A robot's forearm is a two-part shell round the elbow servo, ending in a simple hand. This is the outer half, the same for both arms; 4,000 a year.

Datum: elbow axis, x toward the hand, z outward from the seam, y along the axis; in mm. The servo fills x −4.5 to 13, y ±8 and z ±4.5. A bracket on its tail offers a flat face at z 4, with 2 mm holes at x 18.6, y ±3.6; screws of 1.7 mm come through from the inner half and end at z 7.5. That half has a round locating socket at x 31, y 0, 3 mm across at the seam.

The upper arm's fork holds the servo. Its cheeks lie at y ±9.75 to ±10.75 and end in a 5 mm radius round the axis; its back is 10 wide and 1 thick, with its outside 7.5 from the axis. The elbow bends 57 degrees toward this half and 103 away.

The hand may reach x 50. Falls bring 20 N on its tip.

The fork shapes the elbow end. Across its full width the shell begins only at x 7, 2 mm beyond the cheeks' round ends. Between the cheeks a tongue 14 mm wide runs back over the servo to x 0.8. With the elbow bent 57 degrees this way, the inner corner of the fork's back comes to x 0.65, so the tongue just clears it.

From there the pod is 20.6 mm wide, which leaves room round the servo inside 1.2 mm walls, and tapers to a flat tip 6 mm across at x 43.

Two bosses rest on the bracket at z 4 and take the tapping screws, so one pair of screws holds both halves. They are 24 mm from the tip; a cross-shaped peg at x 31 keeps the halves in line nearer the hand.

ABS takes the knocks. All features draw straight out from the seam, so the mould has no slides.

The model, in CadQuery:

```python
"""Outer pod. The forearm's outer half: a tongue over the elbow, notched for the yoke's cheeks."""

import math
import cadquery as cq

PILOT = 1.35
ANGLE_DROP = 4
ANGLE_HOLE_X = 18.6
ANGLE_HOLE_Z = 3.6
WALL, DRAFT, BOSS_DRAFT = 1.2, 3, 0.7
BOSS_D = 3.5
DOWEL_D = 2.6
DOWEL_H = 1.5
DOWEL_RIB = 1
POD = [(-1, 10, 7, 3), (7, 10.3, 8.8, 3), (15, 10.3, 9.4, 2.9), (27, 10.3, 9.6, 2.4), (33, 9.1, 8.8, 2.2),
       (38, 6.7, 6.6, 2), (43, 3, 3, 2)]
POD_TONGUE_X = 0.8
POD_TONGUE_HALF = 7
POD_SKIRT_X = 7
POD_DOWEL_X = 31
POD_PILOT_END = 8.3


def section(x, half, high, n, slope, floor):
    """The outline across X at x, above floor, leaning in by slope. n: 2 an ellipse, 4 full."""
    rise = high - floor
    lean = min(slope * abs(rise), 0.6 * half)
    turns = [k * math.pi / 400 for k in range(401)]
    lifts = [math.sin(t) ** (2 / n) if 0 < k < 400 else 0 for k, t in enumerate(turns)]
    fine = [cq.Vector(x, (half - lean * r) * math.copysign(abs(math.cos(t)) ** (2 / n), math.cos(t)), floor + rise * r)
            for t, r in zip(turns, lifts)]
    run = [0]
    for a, b in zip(fine, fine[1:]):
        run.append(run[-1] + (b - a).Length)
    points = []
    for k in range(1, 12):
        s = run[-1] * k / 12
        i = sum(r <= s for r in run) - 1
        points.append(fine[i] + (fine[i + 1] - fine[i]) * ((s - run[i]) / (run[i + 1] - run[i])))
    ways = [cq.Vector(0, -lean, way * rise).normalized() * (run[-1] / 12) for way in (1, -1)]
    arch = cq.Edge.makeSpline([fine[0], *points, fine[-1]], tangents=ways, parameters=list(range(13)), scale=False)
    base = cq.Edge.makeLine(cq.Vector(x, -half, floor), cq.Vector(x, half, floor))
    return cq.Wire.assembleEdges([arch, base])


def even(rows, count=22):
    """Rows at even steps, on curves that pass through the given ones and never overshoot them."""
    steps = [math.hypot(b[0] - a[0], max(abs(b[1] - a[1]), abs(b[2] - a[2]))) for a, b in zip(rows, rows[1:])]
    rates = [[(v - u) / h for u, v in zip(a, b)] for a, b, h in zip(rows, rows[1:], steps)]
    between = [[2 * p * q / (p + q) if p * q > 0 else 0 for p, q in zip(a, b)] for a, b in zip(rates, rates[1:])]
    slopes, out = [rates[0], *between, rates[-1]], []
    for i in range(count):
        s, k = i * sum(steps) / (count - 1), 0
        while k < len(steps) - 1 and s > steps[k]:
            s, k = s - steps[k], k + 1
        t, h = s / steps[k], steps[k]
        out.append([(1 + 2 * t) * (1 - t) ** 2 * a + t * (1 - t) ** 2 * h * p + t * t * (3 - 2 * t) * b + t * t * (t - 1) * h * q
                    for a, b, p, q in zip(rows[k], rows[k + 1], slopes[k], slopes[k + 1])])
    return out


def steepness(rows, k, column):
    a, b = rows[max(k - 1, 0)], rows[min(k + 1, len(rows) - 1)]
    return min(math.hypot(1, (b[column] - a[column]) / (b[0] - a[0])), 4)


def skin(rows, inset=0.0):
    """A smooth solid along X that ends flat. With inset: the room inside, open at the first row."""
    if inset:
        rows = [(r[0], r[1] - inset * steepness(rows, k, 1), r[2] - inset * steepness(rows, k, 2), r[3]) for k, r in enumerate(rows)]
        before, last = rows[-2:]
        back = inset / (last[0] - before[0])
        end = (last[0] - inset, *(b + (a - b) * back for a, b in zip(before[1:], last[1:])))
        rows = [(rows[0][0] - 0.5, *rows[0][1:]), *rows[1:-1], end]
    rows = even(rows)
    slope, floor = math.tan(math.radians(DRAFT)), -0.3 if inset else 0
    loft = cq.Solid.makeLoft([section(*r, slope * steepness(rows, k, 1), floor) for k, r in enumerate(rows)])
    return cq.Workplane(obj=loft)


def post(at, start, end, d):
    """A drafted boss or core pin along z: d across at start, wider toward end."""
    length = abs(end - start)
    cone = cq.Solid.makeCone(d / 2, d / 2 + length * math.tan(math.radians(BOSS_DRAFT)), length,
                             cq.Vector(*at, start), cq.Vector(0, 0, end - start))
    return cq.Workplane(obj=cone)


def pilot(at, mouth, end):
    """A drafted hole for a tapping screw, cored a little into the shell's wall against sink."""
    return post(at, end, mouth - 0.1, PILOT - 2 * (end - mouth - 2) * math.tan(math.radians(BOSS_DRAFT)))


def cross(grow=0.0):
    """The corners of the dowel's cross, with every side moved out by grow."""
    a, b = DOWEL_D / 2 + grow, DOWEL_RIB / 2 + grow
    return [(a, -b), (a, b), (b, b), (b, a), (-b, a), (-b, b),
            (-a, b), (-a, -b), (-b, -b), (-b, -a), (b, -a), (b, -b)]


def dowel(at, top):
    """A cross of two ribs, from the shell's wall at top to beyond the seam."""
    height = top + DOWEL_H
    return (
        cq.Workplane("XY", origin=(*at, -DOWEL_H))
        .polyline(cross())
        .close()
        .workplane(offset=height)
        .polyline(cross(height * math.tan(math.radians(0.5))))
        .close()
        .loft()
        .edges("<Z")
        .chamfer(0.3)
    )


POD_SCREWS = [(ANGLE_HOLE_X, k * ANGLE_HOLE_Z) for k in (1, -1)]

tongue = (
    cq.Workplane("XY", origin=(POD_TONGUE_X + 10, 0, -1))
    .rect(20, 2 * POD_TONGUE_HALF)
    .extrude(14)
    .edges("|Z")
    .fillet(4)
)
root = cq.Workplane("XY", origin=(POD_SKIRT_X - 10, 0, -1)).rect(20, 30).extrude(14).cut(tongue)

pod = skin(POD).cut(skin(POD, WALL)).cut(root)
boss_room = skin(POD, WALL / 2)
for at in POD_SCREWS:
    pod = pod.union(post(at, ANGLE_DROP, 12, BOSS_D).intersect(boss_room))
for at in POD_SCREWS:
    pod = pod.cut(pilot(at, ANGLE_DROP, POD_PILOT_END))
pod = pod.union(dowel((POD_DOWEL_X, 0), 8.4))

result = pod
```
